Outer shell of a tracked pool cleaner, open below, with a hinged lid on top. Datum: x from the centre plane, y rearward from midway between the axles, z from the floor; mm.

- Stands on a chassis ledge at z 154. Chassis screw posts: tops at z 122.2 at (±60, -170); rear bosses at x ±85, z 128.
- Tracks: inner edge x 150, top z 144; they curve down round axles at y ±143, z 72.
- A canister 218 wide, 225 over its two catches near y -40, from y -111 to 107, its corners rounded to 17 mm, lifts out.
- Lid: 4 mm pins on y 197, z 258; knuckles 48 wide at x ±66. Its hook, 84 wide, catches under z 219 at y -141.5; the well that the latch sits in reaches down to z 233, and a rib under it to z 229.3.
- Handle: seats at y -173, screws at x ±107, z 161 and 188; 400 N forward; finger room behind.
- Fascia: closes the front below the handle; back at y -187.5, top z 128 in the middle.
- Foam floats at (±88, 138), tops z 239.4, are held down.
- Cable boot, 23 across, upright at (-120, 200).
- Water drains through the rear wall near z 205, under a grille held by 2.9 mm screws at x ±87, z 225.
- Sun, chlorine; 40,000 a year.

The 400 N at the handle decides the front. A hand recess about 190 mm wide is moulded into the shell, and its floor sits directly on the two chassis posts. The screws there pass the lift into the chassis, 200 N each if the pull is central, instead of through the thin flanks. Their heads lie in wells below the fingers.

It is one injection moulding in ASA, which keeps its colour in the sun, with 3 mm walls. The flanks lean 1.5 degrees to leave the mould. At the rear they flare out over the tracks, 10 mm above the tread.

The hatch is up to 236 mm wide, so the canister passes with at least 3 mm a side. In front of it stands a lip for the hook, with its pocket closed behind so that no water is drawn in there.

Ribs back the hinge lugs, and two more reach down to 0.5 mm above the floats. Five slots in the rear wall drain it. A niche in the rear right corner takes the cable boot.

CAD program (CadQuery, mm):

```python
"""Body."""

import math
import cadquery as cq

SHELL = 3  # wall of body and lid
SILL = 154  # lower edge of the flanks
SKIRT = [(-58, SILL), (-165, 148, 40), (-180, 140)]  # in front it curves down over the wheel, to the fascia
FLANK_DRAFT = 1.5
CREASE_X = [(-192, 145), (-160, 153), (-120, 157), (-60, 156), (0, 151), (60, 142), (120, 130), (165, 119), (200, 104)]
CREASE_Z = [(-192, 164), (-176, 178), (-160, 184), (-124, 194), (-77, 206), (-18, 220), (61, 241), (137, 258), (170, 261), (200, 259)]
SEAM_X = [(-192, 144.5), (-166, 146), (-126, 144), (-86, 138.5), (3, 132), (62, 127), (116, 121), (165, 115.5), (200, 101)]
SEAM_Z = [(-192, 168), (-180, 189), (-166, 206), (-149, 223), (-126, 241.5), (-110, 251), (-86, 259.5), (-46, 265.5), (3, 270), (62, 273), (116, 274), (165, 272), (200, 267)]
HAUNCH_Z, HAUNCH = (163, 200, 245), [(-50, 133, 96), (80, 140.5, 113), (210, 143.5, 97)]  # its arcs: y, and x at the second and third height
HAUNCH_X, HAUNCH_Y, HAUNCH_FLARE = 165.5, 176, 3.4  # the upright band at its foot
REAR_Y, REAR_Z, REAR_LEAN = 190, 268, 3  # top of the rear wall and its lean
REAR_FLAT, REAR_FACET = 122, 24  # half width of the flat, angle of the corners
APRON = [(106, SILL), (104, 122), (98, 98)]  # rear wall below the sill
NOSE = [(-180, SILL), (-187, 176)]  # front edge of the flanks
CHEEK_Y, CHEEK_X = -173, (102.5, 144)  # seats of the handle frame
SCOOP = [(-186, 127), (-168, 129, 14), (-151, 146, 30), (-147, 225)]  # hand recess behind the handle
SCOOP_X = 96
HATCH = [(114, -128, 12), (118, -40), (114, 60), (111, 112), (98, 176, 14)]  # opening under the lid
FRAME_RIB_X = (20, 60, 107)
FRAME_RIB_Z = (174, 188)
FRAME_SCREWS = [(side * FRAME_RIB_X[-1], z) for side in (-1, 1) for z in (161, FRAME_RIB_Z[-1])]
BOOT_X = -120
BOOT_Y = 200
BOOT_R = 11.5
BOOT_PLAY = 1
LATCH_HALF = 42
HINGE_Y = 197
HINGE_Z = 258
HINGE_X = 66
HINGE_R = 5.5
HINGE_WIDE = 48
GRILLE_Z = 205
GRILLE_SCREWS = [(x, 20) for x in (-87, 87)]
DRAFT = 0.6
UPSTAND_Y = -187
REAR_SCREWS = [(x, 128) for x in (-85, 85)]
FRONT_SCREWS = [(x, -170) for x in (-60, 60)]
FRONT_POST_Z = 122.2
BIG, MID, SMALL = 4.2, 3.5, 2.9  # thread-forming screws
BOSS = {BIG: 9, MID: 7.6, SMALL: 6.4}
CLEAR = {BIG: 4.7, MID: 4, SMALL: 3.4}
BOX_WALL = 3.4
BOX_TOP = 70
COVER_TOP = BOX_TOP + BOX_WALL
FLOAT = (58, 40, 160)
FLOAT_AT = (88, 138)
FLOAT_Z = COVER_TOP + 6
LATCH_PIN = 4
CATCH_Y = -141.5
CATCH_Z = 219

PLANES = {"x": "YZ", "y": "XZ", "z": "XY"}


def tan(angle):
    return math.tan(math.radians(angle))


def point(axis, u, v, w):
    """(u, v) across the axis and w along it: (y, z) across x, (x, z) across y, (x, y) across z."""
    return cq.Vector(*{"x": (w, u, v), "y": (u, w, v), "z": (u, v, w)}[axis])


def both(half):
    """A whole outline from its half on +u."""
    return [*half, *((-p[0], *p[1:]) for p in reversed(half))]


def rect(u0, u1, v0, v1, r=0):
    return [(u0, v0, r), (u1, v0, r), (u1, v1, r), (u0, v1, r)]


def group(parts):
    """Several solids on one stack."""
    return cq.Workplane().newObject([part.val() for part in parts])


def outline(corners, axis="z", at=0.0, grow=0.0):
    """A closed wire through corners (u, v) or (u, v, radius), moved outward by grow."""
    spots = [cq.Vector(c[0], c[1]) for c in corners]
    way = math.copysign(1, sum(a.x * b.y - a.y * b.x for a, b in zip(spots, spots[1:] + spots[:1])))
    turns = []
    for k, here in enumerate(spots):
        a, b = (here - spots[k - 1]).normalized(), (spots[(k + 1) % len(spots)] - here).normalized()
        here = here + cq.Vector(a.y + b.y, -a.x - b.x) * (way * grow / (1 + a.dot(b)))
        r = corners[k][2] if len(corners[k]) > 2 else 0
        r = r and max(r + grow * way * math.copysign(1, a.cross(b).z), 0.3)
        half = math.acos(min(a.dot(b), 1)) / 2
        turns.append([here - a * (r * math.tan(half)), here + (b - a).normalized() * (r * (1 / math.cos(half) - 1)), here + b * (r * math.tan(half))] if r else [here])
    wire = cq.Workplane(PLANES[axis], origin=point(axis, 0, 0, at)).moveTo(turns[0][0].x, turns[0][0].y)
    for k, turn in enumerate(turns):
        if k:
            wire = wire.lineTo(turn[0].x, turn[0].y)
        if len(turn) == 3:
            wire = wire.threePointArc((turn[1].x, turn[1].y), (turn[2].x, turn[2].y))
    return wire.close()


def prism(corners, axis, start, end, draft=0.0, grow=0.0):
    """The outline extruded from start to end, narrowing by the draft angle."""
    first = outline(corners, axis, start, grow)
    if not draft:
        return first.extrude(start - end if axis == "y" else end - start)  # the XZ plane faces -y
    last = outline(corners, axis, end, grow - abs(end - start) * tan(draft))
    return cq.Workplane(obj=cq.Solid.makeLoft([first.val(), last.val()], True))


def post(axis, u, v, d, start, end, draft=0.0):
    """A round boss or hole of diameter d at its start, narrowing by the draft angle."""
    base, way, high = point(axis, u, v, start), point(axis, 0, 0, end - start), abs(end - start)
    if draft:
        return cq.Workplane(obj=cq.Solid.makeCone(d / 2, d / 2 - high * tan(draft), high, base, way))
    return cq.Workplane(obj=cq.Solid.makeCylinder(d / 2, high, base, way))


def value_at(line, y):
    """The value at y of a fair curve through a table's rows."""
    k = min(max(sum(row[0] <= y for row in line) - 1, 0), len(line) - 2)
    (y0, v0), (y1, v1) = line[k], line[k + 1]

    def rate(i):
        rows = line[max(i - 1, 0) : i + 2]
        steps = [(b[0] - a[0], (b[1] - a[1]) / (b[0] - a[0])) for a, b in zip(rows, rows[1:])]
        return (steps[0][1] * steps[-1][0] + steps[-1][1] * steps[0][0]) / (steps[0][0] + steps[-1][0])

    h, t = y1 - y0, (y - y0) / (y1 - y0)
    return (1 + 2 * t) * (1 - t) ** 2 * v0 + t * (1 - t) ** 2 * h * rate(k) + t * t * (3 - 2 * t) * v1 + t * t * (t - 1) * h * rate(k + 1)


def inside(line, y, wall):
    """The same, a wall's thickness further in."""
    return value_at(line, y) - wall * math.hypot(1, value_at(line, y + 0.5) - value_at(line, y - 0.5))


def stations(start, end, count):
    """Places for a loft's sections, closer together at the front, where the shape turns."""
    return [start + (end - start) * (0.55 * k / count + 0.45 * (k / count) ** 2) for k in range(count + 1)]


def bulge(a, b, rise):
    """The middle of an arc from a to b across y, on the outside of a section that runs over the top from +x to -x."""
    return (a[0] + b[0]) / 2 + (b[1] - a[1]) * rise, (a[1] + b[1]) / 2 + (a[0] - b[0]) * rise


def rear_y(z):
    return REAR_Y + (REAR_Z - z) * tan(REAR_LEAN)


def flank_x(y, wall=0.0):
    return inside(CREASE_X, y, wall) + (value_at(CREASE_Z, y) - SILL) * tan(FLANK_DRAFT)


def haunch_x(y, wall=0.0):
    return HAUNCH_X - wall + (y - HAUNCH_Y) * tan(HAUNCH_FLARE)


def before_rear(wall):
    y = rear_y(60)
    plan = both([(200, -260), (200, y - (200 - REAR_FLAT) * tan(REAR_FACET)), (REAR_FLAT, y, 40)])
    return cq.Workplane(obj=cq.Solid.extrudeLinear(outline(plan, "z", 60, -wall).val(), [], cq.Vector(0, -260 * tan(REAR_LEAN), 260)))


def hull(wall):
    low, sections = SKIRT[-1][1] - 6, []
    for y in stations(-174 if wall else -190, 200, 22):
        foot = (flank_x(y, wall) + (SILL - low) * tan(FLANK_DRAFT), low)
        crease = (inside(CREASE_X, y, wall), value_at(CREASE_Z, y))
        seam = (inside(SEAM_X, y, wall) + wall / 6, inside(SEAM_Z, y, wall))
        right = [foot, crease, bulge(crease, seam, 0.012), seam]
        left = [(-x, z) for x, z in right]
        section = (
            cq.Workplane("XZ", origin=(0, y, 0))
            .moveTo(*foot)
            .lineTo(*crease)
            .threePointArc(right[2], seam)
            .lineTo(*left[3])
            .threePointArc(left[2], left[1])
            .lineTo(*left[0])
            .close()
        )
        sections.append(section.val())
    arcs = []
    for y, *upper in HAUNCH:
        arc = [(x - wall * dx, z - wall * dz) for x, z, (dx, dz) in zip((haunch_x(y), *upper), HAUNCH_Z, [(1, 0.3), (0.85, 0.55), (0.75, 0.7)])]
        foot = (arc[0][0] + (arc[0][1] - low - 2) * tan(FLANK_DRAFT), low + 2)
        section = (
            cq.Workplane("XZ", origin=(0, y, 0))
            .moveTo(*foot)
            .lineTo(*arc[0])
            .threePointArc(arc[1], arc[2])
            .lineTo(40, arc[2][1])
            .lineTo(40, foot[1])
            .close()
        )
        arcs.append(section.val())
    haunch = cq.Workplane(obj=cq.Solid.makeLoft(arcs))
    return (
        cq.Workplane(obj=cq.Solid.makeLoft(sections))
        .union(group([haunch, haunch.mirror("YZ")]))
        .intersect(before_rear(wall))
    )


def scoop(wall):
    side = [(-230, SCOOP[0][1] - 0.5), *SCOOP[1:-1], (SCOOP[-1][0] + 2, 265), (-230, 265)]
    front = both([(SCOOP_X - 0.5, 110), (SCOOP_X + 2.5, 270)])
    return prism(side, "x", -120, 120, grow=wall).intersect(prism(front, "y", -140, -225, draft=-1.5, grow=wall))


def apron(wall=0.0):
    return prism(both([(APRON[0][0], SILL + 5), *APRON]), "y", 150, 220, grow=wall)


def body_nose():
    return prism([*NOSE, (NOSE[1][0], 300), (230, 300), (230, SILL), *SKIRT], "x", -200, 200)


def below_sill(lift):
    """Where the floor of the hand recess may lie, behind the fascia and the handle frame's legs."""
    return prism([(UPSTAND_Y + 1, 60), (UPSTAND_Y + 1, 130), (NOSE[0][0] + 0.5, 131), (NOSE[0][0] + 0.5, SILL + lift), (260, SILL + lift), (260, 60)], "x", -220, 220)


def cheek_pockets(wall):
    return [prism(rect(*sorted(side * x for x in CHEEK_X), SKIRT[-1][1] - 4, 215), "y", CHEEK_Y + wall, -200, draft=-1) for side in (1, -1)]


def latch_notch():
    return prism(rect(-LATCH_HALF - 2, LATCH_HALF + 2, 208.5, 250, 5), "y", CATCH_Y, -160, draft=-1)


def hook_pocket():
    """Under the lip; it is shut behind, so that no water gets in there."""
    return prism(both([(LATCH_HALF + 1.9, 208.6, 4.9), (LATCH_HALF + 1.9, CATCH_Z)]), "y", CATCH_Y + 3.3, CATCH_Y - 1, draft=-1)


def body_ribs():
    """Behind the hinges, and over the floats, which they keep down."""
    side_view = [(176.6, REAR_Z + 4), (177, 245), (191, 222), (194, 222), (191, REAR_Z + 4)]
    hinge = prism(side_view, "x", -2, 2).intersect(prism(rect(-0.75, 0.75, 170, 200), "z", 220, 275, draft=-DRAFT))
    keeper = prism(rect(-0.8, 0.8, FLOAT_AT[1], FLOAT_AT[1] + 15), "z", FLOAT_Z + FLOAT[2] + 0.5, 280, draft=-DRAFT)
    places = [*((hinge, HINGE_X + 13 * k) for k in range(-2, 3)), (keeper, FLOAT_AT[0] + 21)]
    within = hull(SHELL / 2)
    return [web.translate((side * x, 0, 0)).intersect(within) for web, x in places for side in (1, -1)]


def latch_recess():
    """Room over the lip for the floor of the lid's well."""
    return prism(rect(-LATCH_HALF - 5, LATCH_HALF + 5, CATCH_Y + 1.5, -125), "z", CATCH_Z + 10, 260, draft=-4)


def body_front_holes():
    return [post("y", x, z, CLEAR[BIG], CHEEK_Y - 2, CHEEK_Y + 5) for x, z in FRAME_SCREWS]


def body_post_seats():
    """Under the hand recess: a socket for each of the chassis's posts, and the screw's hole."""
    return [
        post("z", x, y, BOSS[BIG] + 0.9, FRONT_POST_Z - 9, FRONT_POST_Z, draft=2).union(post("z", x, y, CLEAR[BIG], FRONT_POST_Z - 1, FRONT_POST_Z + SHELL + 1))
        for x, y in FRONT_SCREWS
    ]


def body_screw_wells():
    """Open toward the front, behind the fascia: the heads lie below the fingers."""
    return [prism(rect(x - 4.6, x + 4.6, FRONT_POST_Z + SHELL, 140), "y", y + 4.6, -200, draft=-DRAFT) for x, y in FRONT_SCREWS]


def body_rear_holes():
    slots = [prism(rect(x - 11, x + 11, GRILLE_Z - 7, GRILLE_Z + 14, 4), "y", 186, 205) for x in range(-56, 57, 28)]
    holes = [post("y", x, GRILLE_Z + z, CLEAR[SMALL] + 0.4, 186, 205) for x, z in GRILLE_SCREWS]
    return [*slots, *holes, *(post("y", x, z, CLEAR[BIG], 191, 205) for x, z in REAR_SCREWS)]


def boot_niche(wall):
    return post("z", BOOT_X, BOOT_Y, 2 * (BOOT_R + BOOT_PLAY + wall), SILL - wall - 1, HAUNCH_Z[-1], draft=-1)


def hinge_bores(d):
    return [post("x", HINGE_Y, HINGE_Z, d, side * (HINGE_X - HINGE_WIDE), side * (HINGE_X + HINGE_WIDE)) for side in (1, -1)]


def body_room(wall):
    behind_tabs = prism([(tab_y(300) - SHELL + wall, 300), (230, 300), (230, 60), (tab_y(60) - SHELL + wall, 60)], "x", -200, 200)
    return hull(wall).intersect(behind_tabs).cut(group([scoop(wall), boot_niche(wall)]))


def tab_y(z):
    return CHEEK_Y + SHELL + (z - SILL) * tan(DRAFT)


body = hull(0).intersect(body_nose())
body = body.union(scoop(SHELL).intersect(below_sill(1)))  # floor of the hand recess
body = body.union(before_rear(0).cut(before_rear(SHELL)).intersect(apron()))
low, tip = APRON[-1][1], HINGE_Y + HINGE_R
body = body.union(
    prism(both([(40, rear_y(low) - 2), (36, tip, 2)]), "z", low, low + 5)
    .intersect(prism([(190, low), (tip + 1, low), (tip + 1, low + 2.4), (190, low + 4)], "x", -50, 50))
)  # stiffens the apron's edge
body = body.cut(body_room(SHELL))
body = body.union(
    prism(rect(-LATCH_HALF - 5.2, LATCH_HALF + 5.2, CATCH_Y - 4.5, CATCH_Y + 5.3), "z", 206, CATCH_Z + 14, draft=-DRAFT)
    .intersect(hull(SHELL / 2))
)  # lip for the latch
body = body.union(group(body_ribs()))
body = body.cut(group([scoop(0), boot_niche(0), latch_notch(), hook_pocket(), latch_recess(), prism(both(HATCH), "z", 222, 290), *cheek_pockets(0)]))
for x, y in FRONT_SCREWS:
    body = body.union(prism(rect(x - 7.3, x + 7.3, y - 12.5, y + 7.3), "z", FRONT_POST_Z + 0.2, 136, draft=-1).cut(scoop(SHELL / 2)))
    body = body.union(post("z", x, y, BOSS[BIG] + 5.2, FRONT_POST_Z + 1, FRONT_POST_Z - 4.5, draft=2))
lug = [(REAR_Y - 1, HINGE_Z - 9), (HINGE_Y + HINGE_R, HINGE_Z - HINGE_R, 5), (HINGE_Y + HINGE_R, HINGE_Z + HINGE_R, 5), (REAR_Y - 1, HINGE_Z + HINGE_R + 1)]
for x in (side * HINGE_X + way * (HINGE_WIDE / 2 + 2.4) for side in (1, -1) for way in (1, -1)):
    body = body.union(prism(lug, "x", x - 3, x + 3).intersect(prism(rect(x - 2.1, x + 2.1, 200, 300), "y", REAR_Y - 2, 210, draft=DRAFT)))
body = body.cut(group([*body_front_holes(), *body_post_seats(), *body_screw_wells(), *body_rear_holes(), *hinge_bores(LATCH_PIN - 0.05)]))

result = body
```
